- The hard face of a socket in a drone's hub, against which a removable arm is latched.
- Datum: middle of the outer face, y across, z up, mm.
- Behind it is a plastic block, an octagon 84 wide and 55 high, with M3 threads at (±34.5, 15.5). The arm's face has recesses there for the screws' heads, 6.4 wide and 2.2 deep.
- The arm's spigot passes through: 39 × 28, corners 7 above and 10 below. The block guides it, not this part. Its seal stands out by 0.65 all round.
- Two hooks pass at |y| 27 to 35.4, 14 high; when they open they swing out to |y| = 38.4 at the plate, and at their tips to 39.7. The open tips pass through the plate as the arm is drawn off.
- The hooks catch pins 8.4 behind the face. The latch has 0.25 of play in all, so the face's distance from the block must repeat closely.
- 70 N of thrust, 384 out, presses the arm's upper edge on the face with about 980 N.
- Outdoors, plugged daily. 160 a year.

What matters here is a hard face at a known distance. A plastic block alone would take the 980 N at its upper edge and wear with daily plugging, and all wear there adds to the latch's 0.25 mm of play.

The outline is a flat plate, so I cut it by laser from 3 mm 5052-H32. Rolled sheet varies too much in thickness for this latch, so it is faced to 2.7 mm afterwards.

The opening is 1 mm larger than the spigot all round, 41 × 30 mm: the block guides the arm, and the metal edge must not scrape its seal. The hook windows run from |y| = 26.5 to 40 and are 17.5 mm high. That leaves 1.6 mm outside an open hook while the arm is home, but only 0.3 mm outside its tip as the arm is drawn off, a 6 mm web toward the spigot, and a 2 mm strip at the outer edge.

Two 3.4 mm holes take the M3 screws. These need button heads, 5.7 mm wide and 1.65 mm high, which stand on the face and fit the arm's recesses. They only hold the plate; the arm presses it home.

CAD program (FreeCAD, mm):

```python
"""Socket frame."""

import FreeCAD as App
import Part
from FreeCAD import Vector

FACE = (42, 20, 7, 27.5)  # half width, half height of the side, half width of the ridge, half height
FRAME_T = 2.7
SPIGOT_W = 39
SPIGOT_H = 28
SPIGOT_R = (7, 10)
FRAME_SCREW = (34.5, 15.5)
WINDOW_Y, WINDOW_H = (26.5, 40), 17.5
CLEAR = {2.2: 2.5, 2.9: 3.2, 3: 3.4, 4: 4.5, 5: 5.5}
X = Vector(1, 0, 0)


def block(xs, ys, zs):
    size = [abs(b - a) for a, b in (xs, ys, zs)]
    return Part.makeBox(*size, Vector(min(xs), min(ys), min(zs)))


def both(half):
    """An outline that is symmetric about its first axis, from its upper half."""
    return [*half, *((a, -b) for a, b in reversed(half))]


def octagon(half_w, side, ridge, half_h):
    return both([(half_w, side), (ridge, half_h), (-ridge, half_h), (-half_w, side)])


def spigot(start, end, more=0.0):
    """The spigot's body; its lower corners are rounder, so that an arm goes in one way up."""
    w, h = SPIGOT_W / 2 + more, SPIGOT_H / 2 + more
    body = block((start, end), (-w, w), (-h, h))
    for side, radius in zip((1, -1), SPIGOT_R):
        corners = [
            e for e in body.Edges
            if e.BoundBox.XLength > abs(end - start) / 2 and side * e.CenterOfMass.z > h - 0.01
        ]
        body = body.makeFillet(radius + more, corners)
    return body


FRAME_BORE = 1

points = [Vector(-FRAME_T, y, z) for y, z in octagon(*FACE)]
frame = Part.Face(Part.makePolygon(points + points[:1])).extrude(X * FRAME_T)

cuts = [spigot(-FRAME_T, 0, FRAME_BORE)]
for sy in (1, -1):
    cuts.append(block((-FRAME_T, 0), [sy * y for y in WINDOW_Y], (-WINDOW_H / 2, WINDOW_H / 2)))
    cuts.append(Part.makeCylinder(CLEAR[3] / 2, FRAME_T, Vector(0, sy * FRAME_SCREW[0], FRAME_SCREW[1]), -X))

result = frame.cut(cuts).removeSplitter()
Part.show(result)
```
